Seven electrical units of a vehicle need one common base above the batteries.

Datum: the base's centre, x forward, y left.
- It rests on two cross bars, 40 wide, at x ±220, with M10 threads at y ±200. The batteries' tops are 25 below it.
- Units with M6 threads underneath, 12 deep: inverter 230 × 160 at (80, -130), pitch 200 × 130. The others have two threads along x: contactor (-110, -200), pitch 72; fuse box (-128, -108), 120; converter (110, 170), 150; controller (-105, 135), 170; receiver (110, 55), 110; stop box (-115, 0), 60.
- Together they weigh 9.5 kg; allow for jolts of 3 g.
- The inverter has small fins on top but no cooling water here, so the base must take heat from it.
- Side plates at y ±285.
- Yearly need: 25.

Heat decides the material. The inverter sheds part of it into its base, so the base is a plain aluminium plate, 490 × 480 × 6, left unpainted. Steel would conduct far less.

Strength follows easily. Even with all the load in the middle of the 440 span, 9.5 × 9.81 × 3 = 280 N gives 31 N m on 2,880 mm³, or 11 MPa.

The units are screwed on from below, so that their sockets stay free on top. M6 × 16 screws leave 10 in the threads after the plate, and their heads, 6 high, fit into the 25 above the batteries. That makes sixteen holes of 6.6 and four of 11 for the bars. All are laser-cut with the outline, so nothing is drilled or tapped. The whole plate can be wired on a bench and lifted in as one. It weighs 3.8 kg.

The model, in OpenSCAD:

```openscad
// Equipment plate. Its centre, the brief's datum, lies at x = -740, y = 0 here; its underside is z = 0.

$fn = 96;
eps = 0.01;

BAR_SCREW_Y = 200;
BATTERY_BARS = [-520, -960];
PLATE_T = 6;
PLATE_UNITS = [  // x, y; M6 screw pitch along and across (0: two screws)
    [-660, -130, 200, 130],  // Inverter
    [-850, -200, 72, 0],     // Contactor
    [-868, -108, 120, 0],    // Main fuse
    [-630, 170, 150, 0],     // Converter
    [-845, 135, 170, 0],     // Vehicle controller
    [-630, 55, 110, 0],      // Radio receiver
    [-855, 0, 60, 0],        // Stop box
];

module rectangle(x0, y0, x1, y1, radius) {
    offset(r = radius) offset(delta = -radius)
        translate([x0, y0]) square([x1 - x0, y1 - y0]);
}

module hole(x, y, d) {
    translate([x, y, -eps]) cylinder(d = d, h = PLATE_T + 2 * eps);
}

module unit_screws(unit) {
    along = unit[2];
    across = unit[3];
    for (x = [-along / 2, along / 2], y = across == 0 ? [0] : [-across / 2, across / 2])
        hole(unit[0] + x, unit[1] + y, 6.6);
}

module equipment_plate() {  // it also spreads the inverter's heat
    difference() {
        linear_extrude(PLATE_T) rectangle(-985, -240, -495, 240, 10);
        for (unit = PLATE_UNITS) unit_screws(unit);
        for (x = BATTERY_BARS, y = [-BAR_SCREW_Y, BAR_SCREW_Y]) hole(x, y, 11);
    }
}

equipment_plate();
```
